Two soft lithium packs lie end to end beneath an aluminium deck, and a landing throws them up against it. Something must protect them.

- Deck: 252 x 104 mm, with lightening windows. Datum: its centre, x lengthwise.
- Packs: each 124.5 x 74 mm and 0.66 kg. A landing brings 511 m/s².
- Heads of pressed-in standoffs show under the deck, four of them near x = ±43 mm, 36 to 40 mm to front and rear.
- Tray tabs touch the deck from x = 48.5 to 98 mm at both ends, outside y = ±38.5 mm.
- Two tongues of a divider, 2 x 10 mm, pass at x = 0, y = ±16 mm.
- Plugs pass through slots in the deck's ends, 31 mm wide about y = 6.5 mm and 22 mm deep.
- A switch passes the front edge (negative y) at x = 0, in a notch 18 mm wide reaching y = -41 mm.
- At most 1.5 mm thick, since packs swell.
- Five a year.

A pack hits the deck with 0.66 x 511 = 337 N. Spread over its whole face that is only 0.04 MPa, but the edge of a window or a standoff's head would concentrate it. So the liner is an unbroken sheet over the deck's windows. It is 1 mm polycarbonate: tough, insulating, and thin enough to leave the packs their room to swell.

The main strip is 252 x 74 mm, as long as the deck and as wide as the packs, and passes between the tray's tabs. In the middle it widens to 100 mm over a length of 91 mm. That covers the standoff heads near y = ±40 and stops 3 mm short of the tabs.

The slots for the tongues have 0.3 mm play. The end slots match the deck's, and the front notch is cut 2 mm deeper than the deck's, so the liner never stands in the switch's way. A flat outline like this is cut by water jet in one pass; a laser would char the polycarbonate.

The model, in build123d:

```python
"""Deck liner. Keeps the packs off the deck and the heads of its standoffs; it lies between the tray's tabs."""

from build123d import *

SIDES = LEFT, RIGHT = -1, 1
DECK = (252, 104)
DECK_NOTCH = (18, 11)
DECK_SLOT = (31, 22)
DECK_SLOT_Y = 6.5
LINER_T, LINER_WINGS = 1, (91, 100)
PACK = (124.5, 74, 31)
DIVIDER_T = 2
TONGUE_W = 10
TONGUE_Y = 16
TONGUE_PLAY = 0.3


def notched_plate(size, notch, corner):
    """The notch in the front edge clears the main switch."""
    with BuildSketch(mode=Mode.PRIVATE) as plate:
        RectangleRounded(*size, corner)
        with Locations((0, -size[1] / 2)):
            RectangleRounded(notch[0], 2 * notch[1], 2, mode=Mode.SUBTRACT)
    return plate.sketch


def tongue_slots():
    with BuildSketch(mode=Mode.PRIVATE) as slots:
        with GridLocations(0, 2 * TONGUE_Y, 1, 2):
            Rectangle(DIVIDER_T + TONGUE_PLAY, TONGUE_W + TONGUE_PLAY)
    return slots.sketch


def end_slots():
    """They pass the packs' plugs and leads."""
    with BuildSketch(mode=Mode.PRIVATE) as slots:
        with Locations(*[(side * DECK[0] / 2, DECK_SLOT_Y) for side in SIDES]):
            RectangleRounded(2 * DECK_SLOT[1], DECK_SLOT[0], 1)
    return slots.sketch


with BuildPart() as liner:
    with BuildSketch():
        RectangleRounded(DECK[0], PACK[1], 2)
        add(notched_plate(LINER_WINGS, DECK_NOTCH, 2))
        add([tongue_slots(), end_slots()], mode=Mode.SUBTRACT)
    extrude(amount=LINER_T)

result = liner.part
```
